- Hangs one end of a horizontal gear shaft under a flat plate.
- Datum: the shaft's axis, in the plane of this piece's inner face.
- Bearing: 21 mm outside, 5 wide, already on the shaft when this piece goes on. Its flange, 23 mm in diameter, stays 0.1 mm inside the datum plane; the rest reaches 3.8 mm outward past that plane.
- Plate: underside 38 mm above the axis. Two M4 screws 42 apart come down through it, and two 4 mm dowels 16 apart, fixed in this piece, slip up into 4.05 mm holes in it. Both pairs are 5 mm outward of the datum plane and centred on the axis.
- Load: 280 N across the shaft, in any direction, and 22 N outward along it.
- Room: a pinion begins 14 mm outward; a moving plate passes 32 mm below the axis.
- Indoors, dry. Six a year.

A T shape does the job: a wide bar against the plate for the screws, and a narrow stem down to the bearing. At six a year it is milled from 6061 and bored, with its whole outline in one flat profile 10 mm thick.

The bar is 52 mm wide and 11 mm deep, with through holes so that nuts can go on from below. The stem is 30 mm wide, which leaves 4.5 mm beside the bearing, and ends 15 mm below the axis. With 280 N sideways, the top of the stem, 27 mm above the axis, sees 280 × 27 / 1500 = 5 MPa.

The bore is 21.01 mm, a slip fit. The bracket can therefore slide along the bearing until its dowels find their holes, and the bearing isn't squeezed. The dowels are pressed into blind 3.98 mm holes, reamed 8 mm deep.

The model, in CadQuery:

```python
"""X bracket."""

import cadquery as cq

CLEAR = {2: 2.4, 3: 3.4, 4: 4.5, 5: 5.5}
FINE_BREAK = 0.3
DOWEL_D, DOWEL_PRESS = 4, 3.98  # an m6 pin is 0.012 to 0.032 tight in this hole
REAMER_ROOM = 0.6  # a blind reamed hole is drilled so much deeper
PAD_T = 1
BASE_T = 14
HEADROOM = 140
BASE_Z = PAD_T + BASE_T
HANG_Z = BASE_Z + HEADROOM  # underside of the top
RAIL_SEAT_DEEP = 1.5
GUIDE_H = 47
GUIDE_Z = BASE_Z - RAIL_SEAT_DEEP
CARRIER_T = 11
MODULE = 2
PLATE_T = 15
CARRIER_Z = GUIDE_Z + GUIDE_H - RAIL_SEAT_DEEP + CARRIER_T
PITCH_Z = CARRIER_Z + PLATE_T - MODULE
X_TEETH = 34
BEARING_SEAT = 21.01  # the middle of 21 H7: a bracket slides on its bearing, so that its dowels find their holes
X_RADIUS = MODULE * X_TEETH / 2
X_AXIS_Z = PITCH_Z + X_RADIUS
BRACKET_T = 10
BRACKET_W = 52
STEM_W = 30
STEM_L = 42
STEM_FILLET = 2.2
BRACKET_SCREW_PITCH, BRACKET_DOWEL_PITCH = 42, 16
BRACKET_DOWEL_IN = 7
X_DROP = HANG_Z - X_AXIS_Z
STEM_END = STEM_W / 2  # the stem ends as far under the bore as it reaches beside it


def bracket_blank(drop):
    """A T about the bearing: its bar lies against the top, drop above the axis."""
    neck = STEM_L - STEM_END
    return (
        cq.Workplane("XY")
        .polyline([
            (-STEM_W / 2, -STEM_END),
            (STEM_W / 2, -STEM_END),
            (STEM_W / 2, neck),
            (BRACKET_W / 2, neck),
            (BRACKET_W / 2, drop),
            (-BRACKET_W / 2, drop),
            (-BRACKET_W / 2, neck),
            (-STEM_W / 2, neck),
        ])
        .close()
        .extrude(BRACKET_T)
        .edges("|Z")
        .edges(cq.selectors.BoxSelector(
            (-STEM_W / 2 - 0.1, neck - 0.1, 0),
            (STEM_W / 2 + 0.1, neck + 0.1, BRACKET_T),
        ))
        .fillet(STEM_FILLET)
    )


drop = X_DROP

part = (
    bracket_blank(drop)
    .faces(">Z")
    .workplane(origin=(0, 0, 0))
    .hole(BEARING_SEAT)
    .edges(cq.selectors.RadiusNthSelector(-1))
    .chamfer(FINE_BREAK)
)

top = cq.Plane(origin=(0, drop, BRACKET_T / 2), xDir=(1, 0, 0), normal=(0, 1, 0))
reamed = BRACKET_DOWEL_IN + 1

result = (
    part.copyWorkplane(cq.Workplane(top))
    .rarray(BRACKET_SCREW_PITCH, 1, 2, 1)
    .hole(CLEAR[4])
    .rarray(BRACKET_DOWEL_PITCH, 1, 2, 1)
    .hole(DOWEL_PRESS, reamed)
    .rarray(BRACKET_DOWEL_PITCH, 1, 2, 1)
    .hole(DOWEL_D - 0.2, reamed + REAMER_ROOM)
)
```
